Design the part that anchors six nylon strings on a guitar's soundboard and passes their vibration to it. Datum: the centre line, at the part's front edge, on the soundboard's face.

The top is 2.5 mm cedar, flat for 38 mm each side and then falling on a 3,500 mm radius. It must stay light and free to move. A loose saddle, 80 mm long and 2.5 mm thick, stands with its middle 7 mm behind the front edge and its foot 4 mm above the soundboard. It is up to 8.6 mm high, and at least half of that must be held. It has to come out by hand.

The strings, up to 1.12 mm thick, are spread over 58 mm between the outer centres, and are tied behind the saddle without tools. Together they pull 420 N toward the neck, about 11.8 mm above the soundboard, for years. 5,000 a year.

The glue line comes first. A sole of 186 × 29 mm carries 420/5,394 = 0.08 MPa in shear. The tipping moment of 420 × 11.8 = 5.0 N m adds about 0.19 MPa of peel at the rear edge. The sole is cut to the soundboard's arch, so the joint closes without force.

Only the middle 84 mm is 8.5 mm high, where saddle and strings need it. The wings are 4 mm at the crown and 2.5 mm at the edges, which saves mass.

The saddle's slot is 2.53 mm wide, a slip fit, and 4.5 mm deep, so it holds 52% of the tallest end. Behind it a valley 6 mm wide gives the strings room to rise steeply to the saddle. Six 1.5 mm holes run from the valley through the tie block, 5 mm above the soundboard. Each string passes through, loops back over the block and pinches itself.

Rosewood is hard enough for the string loops. The part is routed from a block with the grain lengthwise, then drilled from the rear.

The part in CadQuery (millimetres):

```python
"""Bridge."""

from math import sqrt
import cadquery as cq

ARCH_R, ARCH_FLAT = 3500, 76  # the soundboard is flat over the middle 76 mm, and falls on this radius to each side
TOP_T = 2.5
BRIDGE_Y, BRIDGE_L, BRIDGE_W, BRIDGE_H = -319.5, 186, 29, 8.5
WING_EDGE, WING_CROWN, TIE_BLOCK_L, BRIDGE_NOSE_R, TIE_BLOCK_R = 2.5, 4, 84, 3, 1
VALLEY_FROM, VALLEY_TO, VALLEY_Z, TIE_HOLE_D, TIE_HOLE_Z = 10.5, 16.5, 4, 1.5, 5
SADDLE_Y = -326.5
SADDLE_T = 2.5
SADDLE_SEAT = 4
SADDLE_SLOT = SADDLE_T + 0.03
BRIDGE_SPAN = 58
BRIDGE_X = [BRIDGE_SPAN * (k / 5 - 0.5) for k in range(6)]


def sag(x):
    """How far the soundboard has fallen at x."""
    return ARCH_R - sqrt(ARCH_R**2 - max(abs(x) - ARCH_FLAT / 2, 0) ** 2)


SADDLE_IN = BRIDGE_Y - SADDLE_Y

wings = (
    cq.Workplane("YZ")
    .moveTo(0, WING_EDGE)
    .threePointArc((-BRIDGE_W / 2, WING_CROWN), (-BRIDGE_W, WING_EDGE))
    .lineTo(-BRIDGE_W, -1)
    .lineTo(0, -1)
    .close()
    .extrude(BRIDGE_L / 2, both=True)
)

block = (
    cq.Workplane("XY", origin=(0, -BRIDGE_W, 0))
    .box(TIE_BLOCK_L, BRIDGE_W, BRIDGE_H, centered=(True, False, False))
    .edges(">Z and >Y")
    .fillet(BRIDGE_NOSE_R)
    .edges(">Z and <Y")
    .fillet(TIE_BLOCK_R)
)

# the sole follows the arch
end = BRIDGE_L / 2 + 5
mid = (ARCH_FLAT / 2 + end) / 2
soundboard = (
    cq.Workplane("XZ")
    .moveTo(-end, -TOP_T)
    .lineTo(-end, -sag(end))
    .threePointArc((-mid, -sag(mid)), (-ARCH_FLAT / 2, 0))
    .lineTo(ARCH_FLAT / 2, 0)
    .threePointArc((mid, -sag(mid)), (end, -sag(end)))
    .lineTo(end, -TOP_T)
    .close()
    .extrude(BRIDGE_W + 5, both=True)
)

valley = cq.Workplane("XY", origin=(0, -(VALLEY_FROM + VALLEY_TO) / 2, VALLEY_Z)).box(
    TIE_BLOCK_L, VALLEY_TO - VALLEY_FROM, BRIDGE_H, centered=(True, True, False)
)
saddle_slot = cq.Workplane("XY", origin=(0, -SADDLE_IN, SADDLE_SEAT)).box(
    TIE_BLOCK_L, SADDLE_SLOT, BRIDGE_H, centered=(True, True, False)
)
tie_holes = (
    cq.Workplane("XZ", origin=(0, -BRIDGE_W, 0))
    .pushPoints([(x, TIE_HOLE_Z) for x in BRIDGE_X])
    .circle(TIE_HOLE_D / 2)
    .extrude(-(BRIDGE_W - VALLEY_TO))
)

bridge = (
    wings.union(block)
    .cut(soundboard)
    .cut(valley)
    .edges("|X")
    .edges(
        cq.selectors.BoxSelector(
            (-1, -VALLEY_TO - 0.5, BRIDGE_H - 0.5),
            (1, -VALLEY_FROM + 0.5, BRIDGE_H + 0.5),
        )
    )
    .fillet(TIE_BLOCK_R)
    .cut(saddle_slot)
    .cut(tie_holes)
)

result = bridge
```
